Between a gear below and a propeller above, this spindle turns at up to 5,500 rpm in a small quadcopter, with 0.4 N of lift along it and 11.9 mN m if the motor stalls; a blade strike should bend it, not snap it. Measured up from its lower end, a plastic gear with a 1.3 mm bore fills 0 to 5 mm and is pushed on from below after the spindle has dropped through two bronze bushes of 1.5 mm bore, at 5.5 to 7.5 and 22.6 to 24.6 mm. A nylon propeller mount is moulded round it from 24.7 mm up, and a screw that crosses the mount limits the length to 33 mm. The drives are open to damp air, and 400,000 are made a year.

Hard-drawn 304 wire of 1.5 mm suits this: it resists damp, needs little machining and bends before it breaks. It's cut about 1 mm short, its lower end is reduced in the header, which stretches it to 32 mm, both knurls are rolled, and the journal is ground to 1.47 mm, which leaves 0.03 mm of play in the bushes.

The lower end starts as a plain 1.27 mm pilot, so the gear can slide into mesh before it is gripped. A straight knurl on 1.32 mm then holds it, and is still small enough to pass the bushes. Stall torque gives about 35 MPa even on a 1.2 mm root.

The upper knurl takes only the last 3 mm, inside the nylon. The journal runs on plain for 4 mm into the mount, so the section that bends in a crash, just above the upper bush, has no notch to start a crack.

The part in FreeCAD (millimetres):

```python
"""Rotor shaft."""

import FreeCAD as App
import Part
from FreeCAD import Vector

GEAR_HUB_LENGTH = 5
GEAR_BORE = 1.3
BUSH_BORE = 1.5
WIRE_D, SHAFT_PLAY, SHAFT_LENGTH, SHAFT_CHAMFER = 1.5, 0.03, 32, 0.2
SHAFT_D, PILOT_D = BUSH_BORE - SHAFT_PLAY, GEAR_BORE - SHAFT_PLAY
GEAR_KNURL_D = GEAR_BORE + 0.02  # a straight knurl 0.1 deep, drawn plain at its blank; its crests pass the bushes
GEAR_KNURL, SPIGOT_KNURL, KNURL_RUN_OUT = 2.3, 3, 0.2  # lengths


def shaft_knurls():
    """The blank's diameter, and from where to where it is knurled: under the gear, and in the spigot."""
    return ((GEAR_KNURL_D, GEAR_HUB_LENGTH - GEAR_KNURL, GEAR_HUB_LENGTH - KNURL_RUN_OUT), (WIRE_D, SHAFT_LENGTH - SPIGOT_KNURL, SHAFT_LENGTH))


def shaft_profile(journal_d):
    """(r, z) from the chamfered pilot to the top."""
    (low_d, low_start, low_end), (high_d, high_start, high_end) = shaft_knurls()
    pilot, journal, low, high = PILOT_D / 2, journal_d / 2, low_d / 2, high_d / 2
    return [(0, 0), (pilot - SHAFT_CHAMFER, 0), (pilot, SHAFT_CHAMFER), (pilot, low_start - KNURL_RUN_OUT), (low, low_start), (low, low_end), (journal, GEAR_HUB_LENGTH),
            (journal, high_start - KNURL_RUN_OUT), (high, high_start), (high, high_end), (0, high_end)]


def make_rotor_shaft():
    """Hard-drawn wire, plain and round through both bushes and well into the spigot, so that a crash bends it."""
    points = [Vector(r, 0, z) for r, z in shaft_profile(SHAFT_D)]
    profile = Part.Face(Part.makePolygon(points + points[:1]))
    return profile.revolve(Vector(0, 0, 0), Vector(0, 0, 1), 360)


result = make_rotor_shaft()
Part.show(result)
```
